Tyre for a two-wheeled balancing robot that drives on floors and dry paths. Datum: the wheel's middle plane, outboard positive.
- Rolling diameter 132 mm, which sets the robot's height.
- Rim: 102 mm outside diameter up to +13 mm, with a shoulder of 106 mm from -15 to -13.
- A cover disc of 122 mm rests against the outboard flank at +13.
- The leg's drum ends at -20; keep 3 mm away from it.
- Load 93 N; up to 65 N sideways when the robot turns on the spot.
- Drive torque 4.5 N m at peak, both ways, without creep on the rim.
- Speed up to 2.8 m/s. The leg can tilt a few degrees sideways.
- No air to pump, no punctures.
- 3,000 a year.

A solid tyre needs no air and can't puncture, and 15 mm of natural rubber between rim and road gives some cushion. It is pressed in a mould and bonded to the rim. Peak torque puts only 4.5 N m / (2π x 51² x 26 mm³) = 0.011 MPa of shear on the bond, so the bore needs no keys.

The section runs from -15 to +13 mm. A step in the bore sits over the rim's shoulder, which takes side load inward. The outboard flank is flat up to 122 mm, where the cover disc rests.

The tread is crowned: it falls 1.2 mm over 9 mm to each side, then rounds off into the flanks. A tilted wheel therefore still runs on tread and not on an edge.

Three grooves, 1.4 mm wide and up to 1.6 mm deep, run round the crown. Each shoulder has 36 notches, staggered from one side to the other, for grip on grit. The mould's tread ring is in four segments that draw out sideways, since the grooves would lock a plain ring.

The model, in build123d:

```python
"""Tyre."""

from functools import cache
from build123d import *

WHEEL_R = 66
TYRE_X = (125, 155)
RIM_R = 51
TREADS = 36
HUB_CAP = (61, 45, 164)
TREAD_GROOVES, TREAD_DEPTH = (-5.5, 0, 5.5), 1.6


def tyre_section(bore=RIM_R):
    """About the tyre's middle plane; bore=0 fills it."""
    half = (TYRE_X[1] - TYRE_X[0]) / 2
    with BuildSketch(Plane.XZ) as sketch:
        with BuildLine():
            Polyline((WHEEL_R - 8, -half), *([(bore + 2, -half), (bore + 2, 2 - half), (bore, 2 - half)] if bore else [(0, -half)]), (bore, half - 2), (HUB_CAP[0], half - 2))
            crown = ThreePointArc((WHEEL_R - 1.2, half - 6), (WHEEL_R, 0), (WHEEL_R - 1.2, 6 - half))
            TangentArc(crown @ 0, (HUB_CAP[0], half - 2), tangent=-(crown % 0))
            TangentArc(crown @ 1, (WHEEL_R - 8, -half), tangent=crown % 1)
        make_face()
        with Locations(*[(WHEEL_R, z) for z in TREAD_GROOVES]):
            Rectangle(2 * TREAD_DEPTH, 1.4, mode=Mode.SUBTRACT)
    return sketch.sketch


@cache
def tyre_body(bore):
    with BuildPart() as tyre:
        revolve(tyre_section(bore), Axis.Z)
        for z, turn in ((7.5, 0), (-13.5, 180 / TREADS)):  # shoulder sipes
            with BuildSketch(Plane.XY.offset(z)):
                with PolarLocations(WHEEL_R, TREADS, turn + 90 / TREADS):
                    Trapezoid(3.2, 7, 80, rotation=90)
            extrude(amount=6, mode=Mode.SUBTRACT)
    return tyre.part


result = tyre_body(RIM_R)
```
